The upper platform of a classroom robot, holding its electronics, its turning head and a strapped-on load. Origin: the robot's centre line at mid-chassis; y runs rearward.

- Pillars below: M3 at x ±30, y -53 and 56.5.
- Circuit board pillars above: M3 at x ±25, y -26 and 66.
- Head servo, dropped in from above: body 12 x 22.5 mm, centred at y -55.4. Its ears rest on top, with M2 holes at y -69.3 and -41.5. A flat lead, 3.9 x 1.3 mm, leaves its front face below the ears.
- Corner sensors: one M3 screw each at x ±33, y -74.5, turned by hand to aim.
- Leads with plugs up to 8 x 5 mm rise from below, under the board.
- Loads: 0.5 kg strapped near y -3; a hand pressing 100 N midway between the pillars.
- Room: 95 mm wide, y -90 to 90.
- 3,000 a year.

Every neighbour is screwed to a flat face, so a flat plate will do. At 3,000 a year laser-cut acrylic needs no tool and comes with a glossy face. It measures 160 x 85 mm and is 3 mm thick.

The pillar rows are 109.5 mm apart. With 100 N in the middle the moment is 100 x 109.5 / 4 = 2,740 N mm. Two slots leave 78 mm of width there, or 117 mm³, so the stress is 23 MPa. Acrylic breaks at about 70 MPa, but it is brittle and the slot ends raise the stress, so this needs a test.

Slots 3.4 mm wide run along both sides. Their ends take the pillar screws, and the middle pair, near y -1, takes the load's straps. A 20 x 8 mm opening at y -15 passes the plugs.

The servo's seat has 0.4 mm of play. A notch at its front, 4.4 mm wide and 1.6 mm deep, lets the lead go down with the body. A round M2 hole for the front screw starts only 1.35 mm from the seat, so the notch would run 0.25 mm into it. The gap would be 1.4 mm wide, with a sharp tip of brittle acrylic on each side, under the nut. So this hole is a slot that opens into the notch at its full 2.2 mm width: the seat locates the servo, and the screw only clamps its ear.

CAD program (build123d, mm):

```python
"""Deck."""

from functools import cache
from build123d import *

M2_HOLE = 2.2
M3_HOLE = 3.4
SLOT_X = 30
PILLAR_Y = (-53, 56.5)
ACRYLIC_T = 3
DECK_W, DECK_FRONT, DECK_REAR, DECK_R = 85, -81, 79, 3
DECK_SLOTS, DECK_SPARE = [(PILLAR_Y[0], -24), (-7.5, 5.5), (45, PILLAR_Y[1])], (26, 73)
CABLE_SLOT_Y, CABLE_SLOT = -15, (20, 8)
BOARD_Y = 20
BOARD_HOLES = (50, 92)
PAN_Y = -60.7
SERVO_L = 22.5
SERVO_W = 12
SERVO_HOLES = 27.8
SERVO_SHAFT_SET = 5.3
SERVO_PLAY = 0.4
LEAD_NOTCH = (4.4, 1.6)  # the servo's lead passes the deck here, under the front ear
SENSOR_X = 33
SENSOR_Y = -74.5
SERVO_Y = PAN_Y + SERVO_SHAFT_SET
SERVO_SCREW_PLACES = [(0, SERVO_Y + end * SERVO_HOLES / 2) for end in (-1, 1)]
UPPER_PILLAR_PLACES = [(side * BOARD_HOLES[0] / 2, BOARD_Y + end * BOARD_HOLES[1] / 2) for end in (-1, 1) for side in (1, -1)]


@cache
def make_deck():
    with BuildPart() as deck:
        with BuildSketch():
            with Locations((0, (DECK_FRONT + DECK_REAR) / 2)):
                RectangleRounded(DECK_W, DECK_REAR - DECK_FRONT, DECK_R)
            for a, b in DECK_SLOTS:
                with Locations((SLOT_X, (a + b) / 2), (-SLOT_X, (a + b) / 2)):
                    SlotCenterToCenter(b - a, M3_HOLE, rotation=90, mode=Mode.SUBTRACT)
            with Locations(*UPPER_PILLAR_PLACES, *[(side * x, y) for x, y in (DECK_SPARE, (SENSOR_X, SENSOR_Y)) for side in (1, -1)]):
                Circle(M3_HOLE / 2, mode=Mode.SUBTRACT)
            with Locations((0, CABLE_SLOT_Y)):
                SlotOverall(*CABLE_SLOT, mode=Mode.SUBTRACT)
            # Seat for a 9 g servo
            with Locations((0, SERVO_Y)):
                RectangleRounded(SERVO_W + SERVO_PLAY, SERVO_L + SERVO_PLAY, 0.5, mode=Mode.SUBTRACT)
            with Locations((0, SERVO_Y - (SERVO_L + SERVO_PLAY) / 2)):
                RectangleRounded(LEAD_NOTCH[0], 2 * LEAD_NOTCH[1], 0.5, mode=Mode.SUBTRACT)
            # The front screw's hole is a slot that opens into the notch, so no sharp tips are left between them
            front, rear = SERVO_SCREW_PLACES
            with Locations(rear):
                Circle(M2_HOLE / 2, mode=Mode.SUBTRACT)
            with Locations((0, front[1] + LEAD_NOTCH[1] / 2)):
                SlotCenterToCenter(LEAD_NOTCH[1], M2_HOLE, rotation=90, mode=Mode.SUBTRACT)
        extrude(amount=ACRYLIC_T)
    return deck.part


result = make_deck()
```
